In a pneumatic finger, one piece must keep its length while air muscles on either side pull it into a curve. It also straightens the finger when the air is let out. We need 25 a year.

1. Its two ends are clamped in plugs whose faces are 120 mm apart when the finger is straight. The clamps are 10 mm deep.
2. Two M2.5 screws cross each clamp, 5 mm in from the face and 4.5 mm to each side of the middle.
3. The muscles' centres lie 4.7 mm from its middle plane. Each pulls with about 85 N.
4. It bends 92° one way and 60° the other, many thousands of times. In a hard grip part of it bends to a radius of 49.4 mm, the first way only.
5. The finger's sleeve has a bore of 17 mm.
6. At a 20° grip it should take no more than a fifth of the muscle's torque.

Steel strip doesn't shorten under 85 N and springs back, so the question is its thickness. At 0.4 mm, a bend of 92° over 120 mm gives a radius of 75 mm and a stress of 190 000 × 0.2 / 75 = 507 MPa. Hard 301 strip endures about 550 MPa reversed and breaks at 1900. The hard grip's 770 MPa, from straight and back, uses 385 / 550 + 385 / 1900 = 0.90 of that. Strip of 0.5 mm would pass 1. So would this strip if a full outward bend followed each hard grip, so its life is to be tested.

The muscle gives 85 × 4.7 = 400 N mm. At 20° this leaf takes back 47 N mm, about an eighth.

It is laser-cut and its edges are polished, because fatigue cracks would start at a raw cut. A width of 16 mm uses the sleeve's bore and resists twist. It is 140 mm long, so it fills both clamps, with 2.7 mm screw holes and corners of 1.5 mm radius. It is flat when free; I draw it in a slight outward bend, as a little air in the outer muscle holds it.

The model, in CadQuery:

```python
"""Finger leaf. Flat when it is free. It stops on the shoulders of the jaws.

The origin is the finger's root, 8 mm inside the first clamp from its plug's face. The leaf runs from 2 mm above it down toward -z,
and x points outward, the way that it bends 60 degrees.
"""

import math
import cadquery as cq

EASE = 13
CLEAR = {2.5: 2.7, 3: 3.4, 4: 4.5, 5: 5.5, 6: 6.6}
FINGER_RIBS = 22
FINGER_RIB = 4
TIP_BANDS = (6, 6)
WORKING_L = FINGER_RIBS * FINGER_RIB + sum(TIP_BANDS)
LEAF_W = 16
LEAF_T = 0.4
LEAF_CORNER = 1.5
JAW_L = 10
JAW_SCREW = 2.5
JAW_SCREW_L = 8
JAW_SCREW_AT = (2.7, 4.5, 5)
PLUG_DROP = 8
CRIMP_L = 10

lead, arc, angle, tail = PLUG_DROP + CRIMP_L, WORKING_L, EASE, CRIMP_L
length = lead + arc + tail  # from the root to the face of the far plug


def station(s):
    """The section of a muscle s from its root: x outward, z back toward the root."""
    if s <= lead:
        return cq.Location((0, 0, -s))
    radius, on_arc = arc / math.radians(angle), min(s - lead, arc)
    return (
        cq.Location((radius, 0, -lead))
        * cq.Location((0, 0, 0), (0, 1, 0), -angle * on_arc / arc)
        * cq.Location((-radius, 0, lead + on_arc - s))
    )


def muscle_path(start, end):
    """An arc with a line before and after it."""
    stops = (start, lead, lead + arc / 2, lead + arc, end)
    places = [station(s).toTuple()[0] for s in stops]
    a, b, c, d, e = [(x, z) for x, _, z in places]
    return cq.Workplane("XZ").moveTo(*a).lineTo(*b).threePointArc(c, d).lineTo(*e)


start, end = PLUG_DROP - JAW_L, length + JAW_L
leaf = (
    cq.Workplane("XY", origin=(0, 0, -start))
    .rect(LEAF_T, LEAF_W)
    .sweep(muscle_path(start, end))
)
leaf = (
    leaf.faces(">Z or <Z")
    .edges()
    .filter(lambda e: e.Length() < 2 * LEAF_T)
    .fillet(LEAF_CORNER)
)

screw_x, screw_y, screw_z = JAW_SCREW_AT
for s, z in ((PLUG_DROP, screw_z), (length, -screw_z)):
    holes = (
        cq.Workplane(cq.Plane(station(s)))
        .transformed(rotate=(0, 90, 0), offset=(screw_x, 0, z))
        .pushPoints([(0, screw_y), (0, -screw_y)])
        .circle(CLEAR[JAW_SCREW] / 2)
        .extrude(-JAW_SCREW_L)
    )
    leaf = leaf.cut(holes)

result = leaf
```
